- Keeps spilled drinks and cleaning fluid from running past a turning spindle into a robot's torso.
- The spindle is 70 mm in diameter and painted; it turns 170 degrees each way at up to 90 degrees a second.
- It passes through a 74 mm hole in a plastic lid. The seal is fixed to the lid's flat underside and comes off with it.
- Below the lid, a post stands with its nearest face 54 mm from the axis, and a pin sweeps 12 mm under the lid.
- Drag must be small: the motor turns the spindle with 3 N m, and 6 N m at most.
- One in each robot, 100 a year.

Spills arrive without pressure and the spindle turns slowly, so a flat rubber ring is enough. A lip seal with a metal case would need a machined seat, which a formed plastic lid can't give.

The ring is 0.5 mm thick and has a 67 mm bore. A 1.5 mm ring with a 69.4 mm bore also touches the 70 mm spindle all round when the lid is central, but it drags too much and hardly follows the spindle. Bonded up to the edge of the hole, it has a free lip only 2.3 mm wide, and the spindle squeezes that by 0.3 mm, or 13%. In rubber of 4 MPa this gives about 0.5 MPa on 330 mm², or 170 N; at a friction of 0.5 the drag is about 3 N m, all that the motor steadily gives. A lid more than 0.3 mm off centre leaves a gap on one side.

The thin ring's lip, 3.5 mm wide, bends up as the lid is lowered over the spindle. Bent into the 2 mm gap, it presses with about 0.02 N per mm of its edge, or 4 N in all; at the same friction the drag is under 0.1 N m. With the lid 1 mm off centre the gap is 3 mm at its widest, so the lip still touches all round. The ring stays well above the sweeping pin.

Outside, the ring is 96 mm across. That leaves a band 11 mm wide to bond to the lid beyond its 74 mm hole, and keeps 6 mm clear of the post.

NBR sheet resists grease and watery spills; how it stands up to the ward's disinfectant has to be tested. For 100 a year the ring is laser-cut from sheet, with no tool.

CAD program (CadQuery, mm):

```python
"""Spindle wiper."""

import cadquery as cq

WIPER = (67, 96, 0.5)  # a rubber ring under the lid keeps spills out; it is drawn flat, as cut, and its lip bends up round the spindle


def make_ring(bore, outside, long):
    return cq.Workplane("XY").circle(outside / 2).circle(bore / 2).extrude(long)


result = make_ring(*WIPER)
```
